- Carries the base gearhead of a robot arm on top of a welded steel column; 300 a year.
- Datum: the column's top edge, z = 0, on the base axis.
- Column: tube Ø190.5 × 6.35, welded to this part all round outside.
- Stop block: 64 mm wide, welded to the column's outside at 0°. It rises to z = 11, at a radius of 95.35 mm.
- Gearhead: flange Ø182 × 16 seating at z = 20, with a pilot Ø150 that reaches 26 mm below the seat. Twelve M8 × 25 screws on Ø166, the first at 15°.
- The seat must be parallel to the pedestal's foot after welding.
- Tilting moment up to 2,600 N m, turning moment 662 N m.
- A Ø3 gauge pin, square to the axis, marks the zero position at z = 12, at 90°.

Welding will pull any finished seat out of true, and the bore with it, in which the gearhead's pilot has only 0.04 mm of play. The ring is therefore turned from thick S235 tube with stock left on the seat and in the bore. Both are cut in one setting after all the pedestal's welding, the seat parallel to the foot, and the threads and the zero hole follow.

A spigot of Ø177.4 × 3 centres it in the column's 177.8 bore. The outside is Ø184, which leaves 3.25 mm of the column's edge as a land for the weld. The ring must be welded on before the stop block, which leaves a slot only 3.35 mm wide and 11 mm deep over that part of the seam, too narrow for a torch.

Between the Ø150 bore and Ø184 the wall is 17 mm. The M8 threads on Ø166 then have 4 mm of metal inside and 5 mm outside. They are 14 mm deep, and the screws use 9 mm of that. The worst screw takes about 4 × 2,600 / (12 × 0.166) = 5.2 kN from the tilting moment.

The reamed Ø3 zero hole lies between two threads, 6 mm deep.

The model, in CadQuery:

```python
"""Top ring, drawn where it stands: z = 0 is the underside of the pedestal's foot, and the column's top edge lies at z = 252."""

import math
import cadquery as cq

EDGE = 0.5  # lead-in on every turned edge, bore and spigot
PITCH = 1.25  # M8
DRILL_POINT = math.tan(math.radians(31))  # length of a drill's cone over its radius


def tapped(place, thread, depth):
    """A blind tapped hole that runs down the place's y axis."""
    r, core = thread / 2, round(thread - PITCH + 0.001, 1) / 2
    drilled = depth + 3 * PITCH  # depth of the drill's full diameter
    return (
        place.polyline([(0, 0.6), (r, 0.6), (r, -depth), (core, -depth), (core, -drilled), (0, -drilled - DRILL_POINT * core)])
        .close()
        .revolve(360, (0, 0, 0), (0, 1, 0))
    )


def zero_hole(place):
    """Each axis has one on either side of its joint. At the axis' zero the two are parallel, and a gauge with two pins drops in"""
    r, depth = 1.5, 6
    return (
        place.polyline([(0, 0.6), (r, 0.6), (r, -depth), (0, -depth - DRILL_POINT * r)])
        .close()
        .revolve(360, (0, 0, 0), (0, 1, 0))
    )


GEARHEAD_Z = 272
GEARHEAD_PCD = 166
GEARHEAD_PILOT = 150
COLUMN_D, COLUMN_WALL, COLUMN_TOP = 190.5, 6.35, 252
TOP_RING_D = 184  # leaves a land for the weld
SPIGOT_R = COLUMN_D / 2 - COLUMN_WALL - 0.2
TOP_RING_PROFILE = [(GEARHEAD_PILOT / 2, COLUMN_TOP - 3), (SPIGOT_R, COLUMN_TOP - 3), (SPIGOT_R, COLUMN_TOP),
                    (TOP_RING_D / 2, COLUMN_TOP), (TOP_RING_D / 2, GEARHEAD_Z), (GEARHEAD_PILOT / 2, GEARHEAD_Z)]

# every turned edge but the inside corner between spigot and land
ring = (
    cq.Workplane("XZ")
    .polyline(TOP_RING_PROFILE)
    .close()
    .revolve(360, (0, 0, 0), (0, 1, 0))
    .edges("%CIRCLE")
    .filter(lambda e: abs(e.radius() - SPIGOT_R) > 0.01 or e.Center().z < COLUMN_TOP - 1)
    .chamfer(EDGE)
)

screw_hole = tapped(cq.Workplane("XZ"), 8, 14).val()
screw_holes = (
    cq.Workplane("XY", origin=(0, 0, GEARHEAD_Z))
    .polarArray(GEARHEAD_PCD / 2, 15, 360, 12)
    .eachpoint(lambda loc: screw_hole.moved(loc), True)
)

result = ring.cut(screw_holes).cut(zero_hole(cq.Workplane("XY", origin=(0, TOP_RING_D / 2, GEARHEAD_Z - 8))))
```
